When a 415 V, 80 A contact opens by 4 mm, the arc has to be drawn off the tips and cooled until the current passes zero. Measure y from the middle of the pole and z from the switch's back plate: the tips stand at y = 10, with the open gap from z = 27 to 31. The moving bridge is 13 mm wide and ends at y = 13.5. Behind it the fixed contact rises at y = 18, and its limb passes overhead at z = 32. The chamber is about 20.9 mm wide between its plastic walls, and the carrier's face lies at y = 4.5. The part drops in from behind and is trapped by moulded ribs. There are six breaks in a switch, so 300,000 are needed yearly.

The arc is drawn toward magnetic material, so this is steel: DC01 strip, 0.8 mm thick, nickel plated against rust. A single folded U does the work of a stack of separate plates and needs no holder of its own. At 300,000 a year it is blanked and folded in one progressive die.

The U is 20.2 mm wide, which just fits the chamber and leaves 2.8 mm between each leg and the moving bridge. It is 6.9 mm long, from y = 9.3 to 16.2. Its back therefore stands between the bridge's end and the fixed contact's riser, with 1.9 mm on one side and 1.8 on the other, and an arc driven outward is split in two.

The height is 8 mm, from z = 22 to 30. That covers most of the open gap and stays 2 mm short of the fixed limb. The inside bend radius is 1.2 mm, one and a half times the thickness.

The part in CadQuery (millimetres):

```python
"""Arc chute. A steel U round a break: it draws the arc off the tips, splits it in two and cools it

Origin midway between the open ends of the legs, at half height: y = 9.3 and z = 26 in the switch.
"""

import cadquery as cq

CHUTE_W, CHUTE_L, CHUTE_H, CHUTE_T, CHUTE_R = 20.2, 6.9, 8, 0.8, 1.2

inside = (
    cq.Workplane("XY")
    .box(CHUTE_W - 2 * CHUTE_T, CHUTE_L - CHUTE_T, CHUTE_H, centered=(True, False, True))
    .edges("|Z and >Y")
    .fillet(CHUTE_R)
)

chute = (
    cq.Workplane("XY")
    .box(CHUTE_W, CHUTE_L, CHUTE_H, centered=(True, False, True))
    .edges("|Z and >Y")
    .fillet(CHUTE_R + CHUTE_T)
    .cut(inside)
)

result = chute
```
